- In the shoulder of a brick-built toy, a small brick has to sit half a step off the studs below it. This piece makes the shift.
- Datum: midway between two studs, on the face that they stand on.
- Below: studs at x = -4 and +4 mm, 4.88 mm across and 1.7 mm high.
- Above: a 7.8 mm square brick centred on x = 0, its underside 3.2 mm above the datum. Its socket is 4.8 mm wide and takes a stud 1.7 mm high.
- The brick holds a pin for the shoulder, which pulls with up to 2 N when the toy is picked up by an arm.
- Children press it on and pull it off, again and again.
- 200,000 a year.

Two studs below and one above, 3.2 mm apart: that is a plate of 15.8 x 7.8 mm with a single stud in its middle. ABS suits it, as it is stiff, keeps its size and survives being pulled off many times. A two-plate mould makes it without slides.

The stud is 4.88 mm across, so it grips the 4.8 mm socket by 0.08. It has a 3.0 mm bore, which keeps the plastic thin there.

Underneath, 1.5 mm walls hold the outer sides of both studs. Their inner sides need something too, so a 3.2 mm peg stands between them and presses each by 0.04 mm. The hollow is 2.0 mm deep, which clears the 1.7 mm studs and leaves a 1.2 mm deck.

The part in build123d (millimetres):

```python
"""Jumper plate."""

import math
from functools import cache
from build123d import *

M = 8.0  # module: pitch of studs and holes
PLAY = 0.1  # each side of a piece stands back from the grid
GRIP = 0.08  # interference of studs
DRAFT = 0.6
PLATE = 3.2
WALL, DECK = 1.5, 1.2
SOCKET = M - 2 * PLAY - 2 * WALL  # 4.8: the room for a stud
STUD_D, STUD_H, STUD_EDGE, STUD_BORE = SOCKET + GRIP, 1.7, 0.3, 3.0
TUBE_D, TUBE_BORE = M * math.sqrt(2) - SOCKET, 4.6  # tubes under wide plates touch four studs
PEG_D = M - SOCKET  # pegs under narrow plates touch two
CUT = Mode.SUBTRACT


def outline(points):
    with BuildSketch() as sketch:
        with BuildLine():
            Polyline(*points, close=True)
        make_face()
    return sketch.sketch


def turned(points):
    """The solid of revolution of an (r, z) profile."""
    with BuildPart() as solid:
        with BuildSketch(Plane.XZ):
            add(outline(points))
        revolve(axis=Axis.Z)
    return solid.part


@cache
def stud(hollow=False):
    r, inner = STUD_D / 2, STUD_BORE / 2 * hollow
    return turned([(inner, 0), (r, 0), (r, STUD_H - STUD_EDGE), (r - STUD_EDGE * 0.6, STUD_H), (inner, STUD_H)])


def footprint(nx, ny):
    with BuildSketch() as sketch:
        Rectangle(nx * M - 2 * PLAY, ny * M - 2 * PLAY)
    return sketch.sketch


shape = footprint(2, 1)
studs = [(0, 0)]
tubes = ()
pegs = [(0, 0)]
hollow = True

with BuildSketch() as room:
    add(shape)
    offset(amount=-WALL, kind=Kind.INTERSECTION)
with BuildPart() as part:
    extrude(shape, amount=PLATE, dir=(0, 0, 1), taper=DRAFT)
    extrude(room.sketch, amount=PLATE - DECK, dir=(0, 0, 1), mode=CUT)
    with BuildSketch():
        for at in tubes:
            with Locations(at):
                Circle(TUBE_D / 2)
                Circle(TUBE_BORE / 2, mode=CUT)
        for at in pegs:
            with Locations(at):
                Circle(PEG_D / 2)
    extrude(amount=PLATE - DECK)
    with Locations(*[(x, y, PLATE) for x, y in studs]):
        add(stud(hollow))

result = part.part
```
